From across a field the pilot can't tell which way a round, four-legged drone is facing. Two neighbouring legs are to be marked in a strong colour that shows from all sides.

Each leg is a black carbon tube, 12 mm in outside diameter. Measured down the leg from its hinge, the tube is bare from 16 mm, where a metal fitting ends, to 409 mm, where the rubber foot begins. The marking goes on before the foot and is bonded to the tube. It carries no load but gets wet grass, sunlight, knocks and −10 to 60 °C. Every gram counts on an aircraft. The need is 240 a year.

Paint on carbon chips with knocks, and tape lifts in wet grass. A coloured tube pushed over the leg shows from every side and has no edge along it to peel. PVC tube can be had in green. The size below, 14 mm outside with a 12.3 mm bore, is not a usual stock one, so the tube is extruded to order, about 86 m a year (240 × 0.36 m), and then only has to be cut to length.

The bore is 12.3 mm, which slides over the 12 mm leg and leaves a thin gap for adhesive. The outside is 14 mm, so the wall is 0.85 mm and the piece weighs about 18 g.

At 360 mm long it covers most of the 393 mm of bare tube, for the largest patch of colour. The rest stays free at the ends, so the cut length needs no close tolerance and the sleeve never holds the fitting or the foot off its seat.

CAD program (build123d, mm):

```python
"""Leg sleeve. z = 0 is its lower end, 400 mm down the leg from the hinge, and z runs up the leg."""

import math
from build123d import *

LEG_D = 12
SLEEVE_D = 14
SLEEVE_SPAN = (40, 400)


def outline(points, plane=Plane.XY):
    """A face through points. A third number rounds that corner; a negative one chamfers it."""
    corners = []
    for before, (x, y, *size), after in zip(points[-1:] + points[:-1], points, points[1:] + points[:1]):
        here = Vector(x, y)
        back, on = ((Vector(p[:2]) - here).normalized() for p in (before, after))
        if not size:
            corners.append([here])
        elif size[0] < 0:
            corners.append([here - back * size[0], here - on * size[0]])
        else:
            angle = math.radians(back.get_angle(on)) / 2
            leg, rise = size[0] / math.tan(angle), size[0] / math.sin(angle) - size[0]
            corners.append([here + back * leg, here + (back + on).normalized() * rise, here + on * leg])
    with BuildSketch(plane) as sketch:
        with BuildLine():
            for corner, following in zip(corners, corners[1:] + corners[:1]):
                if len(corner) > 1:
                    (Line if len(corner) == 2 else ThreePointArc)(*corner)
                Line(corner[-1], following[0])
        make_face()
    return sketch.sketch


def half(points):
    """The half section (radius, height) of a round piece."""
    return outline(points, Plane.XZ)


def band(inner, outer, low, high):
    return half([(inner, low), (outer, low), (outer, high), (inner, high)])


SLEEVE_L, SLEEVE_BORE = SLEEVE_SPAN[1] - SLEEVE_SPAN[0], LEG_D + 0.3

with BuildPart() as sleeve:
    revolve(band(SLEEVE_BORE / 2, SLEEVE_D / 2, 0, SLEEVE_L), Axis.Z)

result = sleeve.part
```
